- The lower front cover of an indoor mobile robot; it frames the contacts that meet a charging station.
- Datum: floor, centre line and robot's middle. Seen from the front, right is plus.
- Contacts: 30 × 24, on the centre line, 95 and 146 high, faces 432.5 ahead. An insulating block behind, 80 wide, has its front 429 ahead and takes the docking push. Its screw holes for M4 are at ±29, 95 and 146 high.
- Four sensor capsules, 16 across, at ±119 and ±145, 163 high.
- A light strip 348 long and 4 high lies on the top edge, below a scanning plane at 200.
- Ends: a guard begins at -214, but its top plate, with its underside 186 high, begins at -176.5 and reaches 426 ahead; a plate of 50 radius is centred at +222, 376 ahead.
- Beyond ±102, castor wheels 125 high swing to 406 ahead. At the end of their upward travel they stand 142 high and reach 408 ahead.
- Keep 40 above the floor. 300 a year.

This is a shallow, visible shell with no load of its own, since the block takes the docking push. At 300 a year I thermoform it in ABS, with a wall of about 3 mm, and rout the openings.

It is T-shaped. A foot about 208 mm wide reaches down to the contacts; wings from 141 to 184 mm high carry the sensors and the light. Below the wings the castors stay free. At the wings' height a fully raised wheel reaches only 363 mm ahead, 46 mm behind the shell's rear edge. The shell is 23 mm deep with 3 degrees of draft and 13 mm edge rounding. The draft puts its rear lower edge 49 mm above the floor.

The ends differ because the neighbours do: -212 leaves 2 mm to the guard, whose top plate passes 0.8 mm over the wing's rear edge, and +182 leaves under 2 mm, seen from above, to the round plate.

Contact windows are 31 × 25 mm, half a millimetre free all round. Four 4.5 mm holes let the screws through into the block.

CAD program (CadQuery, mm):

```python
"""Front skirt, lying face up: x is as in the brief, y is the height above the floor, and z = 0 is the face, 432 ahead of the robot's middle."""

import math
import cadquery as cq

SIDES = (1, -1)
CLEAR = {3: 3.4, 4: 4.5, 5: 5.5, 6: 6.6, 8: 9, 10: 11}  # clearance holes, ISO 273 medium
SHELL = 3
SKIRT_Z0, SKIRT_WING_Z, SKIRT_Z1 = 50, 141, 184
SKIRT_DEPTH, SKIRT_EDGE_R = 23, 13
END_SKIRT_ENDS = (-212, 182)
END_SKIRT_FOOT = 104
END_ARCH_R = 68
SONAR_X = (119, 145)
SONAR_Z = 163
SONAR_D = 16
PAD_Z, PAD_SIZE, PAD_SCREW_X = (95, 146), (30, 24), 29
PAD_SCREWS = [(s * PAD_SCREW_X, z) for s in SIDES for z in PAD_Z]


def outline(ends, foot, arch, wall):
    """The face of a skirt, symmetric about its v axis, moved in by wall."""
    reach, flare = max(map(abs, ends)) + 40 - wall, 8
    rise = SKIRT_WING_Z - SKIRT_Z0
    bottom, wing, top = SKIRT_Z0 + wall, SKIRT_WING_Z + wall, SKIRT_Z1 - wall

    def flank(v):
        """Half the width between the sloping flanks at height v."""
        return foot + (v - SKIRT_Z0) * flare / rise - wall * math.hypot(flare, rise) / rise

    half = [(flank(bottom), bottom), (flank(wing), wing), (reach, wing), (reach, top)]
    corners = half + [(-u, v) for u, v in reversed(half)]
    arch_corners = cq.selectors.BoxSelector(
        (-foot - 2 * flare, wing - 1, -1), (foot + 2 * flare, wing + 1, 1)
    )
    return (
        cq.Sketch()
        .polygon(corners + corners[:1])
        .vertices(">X or <X")
        .fillet(16 - wall)
        .reset()
        .vertices("<Y")
        .fillet(18 - wall)
        .reset()
        .vertices(arch_corners)
        .fillet(arch + wall)
        .reset()
    )


def skirt_form(ends, foot, arch, wall, below):
    """A skirt as a solid that lies face up at z = 0, with its height along y, run on past its ends and below its rim."""
    return (
        cq.Workplane("XY", origin=(0, 0, -wall))
        .placeSketch(outline(ends, foot, arch, wall))
        .extrude(wall - SKIRT_DEPTH - below, taper=-3)
        .edges(">Z")
        .fillet(SKIRT_EDGE_R - wall)
    )


def skirt_shell(ends, foot, arch):
    span = (
        cq.Workplane("XY")
        .box(ends[1] - ends[0], 4 * SKIRT_Z1, 4 * SKIRT_DEPTH)
        .translate((sum(ends) / 2, 0, 0))
    )
    return (
        skirt_form(ends, foot, arch, 0, 0)
        .cut(skirt_form(ends, foot, arch, SHELL, 8))
        .intersect(span)
    )


pad_opening = cq.Sketch().rect(PAD_SIZE[0] + 1, PAD_SIZE[1] + 1).vertices().fillet(2.5).reset()

openings = (
    cq.Workplane("XY")
    .pushPoints(PAD_SCREWS)
    .circle(CLEAR[4] / 2)
    .extrude(-2 * SHELL)
    .pushPoints([(s * x, SONAR_Z) for s in SIDES for x in SONAR_X])
    .circle(SONAR_D / 2)
    .extrude(-2 * SHELL)
    .pushPoints([(0, z) for z in PAD_Z])
    .placeSketch(pad_opening)
    .extrude(-2 * SHELL)
)

skirt = skirt_shell(END_SKIRT_ENDS, END_SKIRT_FOOT, END_ARCH_R).cut(openings)

result = skirt
```
